Lap belts for three seats in a row are bolted down through the seat pan into this part. It is fixed to the front face of a 40 mm square beam, 1,600 mm long, and its top must lie level with the beam's top, directly under the 3 mm pan. Measured from the middle seat's centre line, the M10 belt bolts stand at 235, 275 and 745 mm on both sides, 25 mm in front of the beam. The bolts are 20 mm long and also pass a 4 mm belt tab. Each may pull up with 1.4 kN, three times a rider's weight shared by two bolts. Buckle plugs hang 65 mm in front of the bolts. An annual 96 are required.

Six separate nut plates would each have to be placed and welded. One flat bar carries all six threads, and its drilling sets their spacing.

It is S235, 50 x 10 mm, sawn to 1,560 mm. That leaves 35 mm of steel outside the last bolts and 20 mm at each end of the beam for the weld to run out. The bolts lie in the middle of its width, and the front edge stays 40 mm from the middle of the buckle plugs.

Pan and tab take 7 mm of the bolt, so 13 mm remain: the thread is used over the full 10 mm and the tip shows underneath.

Where two bolts stand 40 mm apart, 2.8 kN pulls 25 mm from the weld. Spread over about 90 mm of bar, that is 2,800 x 25 / (90 x 10² / 6) = 47 MPa.

CAD program (FreeCAD, mm):

```python
"""Anchor bar."""

import FreeCAD as App
import Part
from FreeCAD import Vector

SIDES = (-1, 1)
SEAT_PITCH = 510
SEAT_X = (-SEAT_PITCH, 0, SEAT_PITCH)
ANCHOR_BAR, BELT_X = (1560, 50, 10), 235  # welded along the beam under the fold of the seats


def drill(shape, points, along, d, depth):
    """Holes in the open part, each from its point on a face."""
    return shape.cut([Part.makeCylinder(d / 2, depth, point, along) for point in points])


DOWN = Vector(0, 0, -1)
BELT_BOLTS = [x + s * BELT_X for x in SEAT_X for s in SIDES]

length, width, thickness = ANCHOR_BAR
bar = Part.makeBox(length, width, thickness, Vector(-length / 2, -width / 2, -thickness / 2))
bar = drill(bar, [Vector(x, 0, thickness / 2) for x in BELT_BOLTS], DOWN, 10, thickness)

result = bar
Part.show(result)
```
